Wanted: the wall of an oil tank that stands upright on a foot pump and also carries the pump's pedal.

- With the table down, 0.91 litre of oil stands inside this part, and some air must remain above it.
- It stands on a square steel flange. The flange's four M8 screws have 13 mm heads, centred 48 mm from the tank's axis, and must stay reachable.
- A steel cap closes the top.
- Two steel ears for the pedal's pivot are joined to its side, from about 97 to 169 mm above the flange. They pull upward with 4 kN, 55 mm off the axis.
- A post 16 mm thick stands to one side, its centre 54 mm from the axis.
- It must stay oil tight for ten years in a workshop. 500 a year.

The screw heads begin 41.6 from the axis, and a weld bead has to fit inside them. That points to a tube of 76 outside, which leaves 3.6 there.

With a wall of 2.5 the bore is 71, or 3959 mm2. The oil then stands 230 high, and a length of 254 leaves 24 above it for air and the cap's spigot.

The pedal decides whether the wall is enough. Below the ears the tube takes 4 kN of pull and 4 kN x 55 mm = 220 Nm of bending. That is 7 + 21, so about 28 N/mm2, which is low for the tube as a whole.

The wall at the ears is worse off. The pivot lies 21 mm outside it, so the ears' two seams, each 72 long, also carry 4 kN x 21 mm = 84 Nm. That is up to 49 N/mm at their ends, pulling and pushing on a wall only 2.5 thick. With a lever of just 2 mm in the wall, it bends with 6 x 49 x 2 / 2.5² = 94 N/mm2. So ten years of pumping are not yet shown: before the tube is released, this local bending must be worked out as a shell, or a welded tank pulsed at 4 kN for as many strokes as ten years bring. If the wall fails there, the ears must reach higher up the tube: seams 108 long, up to 205 above the flange, bring the 49 N/mm down to 22, and the 94 N/mm2 to 42. A saddle plate would not fit under them, as the pedal's stop pin runs from ear to ear only 0.5 mm from the tube.

So this is a sawn length of S355 tube with square ends and no holes. Flange, cap and ears are welded on, and the outside is powder coated with them.

The part in build123d (millimetres):

```python
"""Tank tube."""

from build123d import *

TANK_D = 76
TANK_L = 262
TANK_WALL = 2.5
TANK_FLANGE_T = 8


def stepped(start, *steps, bore=0):
    """The half section of a turned piece, from z = start through steps (diameter, up to z) and cones (diameter, diameter, up to z)."""
    points, z = [(bore / 2, 0, start)], start
    for *diameters, to in steps:
        points += [(diameters[0] / 2, 0, z), (diameters[-1] / 2, 0, to)]
        z = to
    return Face(Wire.make_polygon(list(dict.fromkeys([*points, (bore / 2, 0, z)]))))


bore = TANK_D - 2 * TANK_WALL
outside = TANK_D
length = TANK_L - TANK_FLANGE_T

with BuildPart() as part:
    revolve(stepped(0, (outside, length), bore=bore), Axis.Z)

result = part.part
```
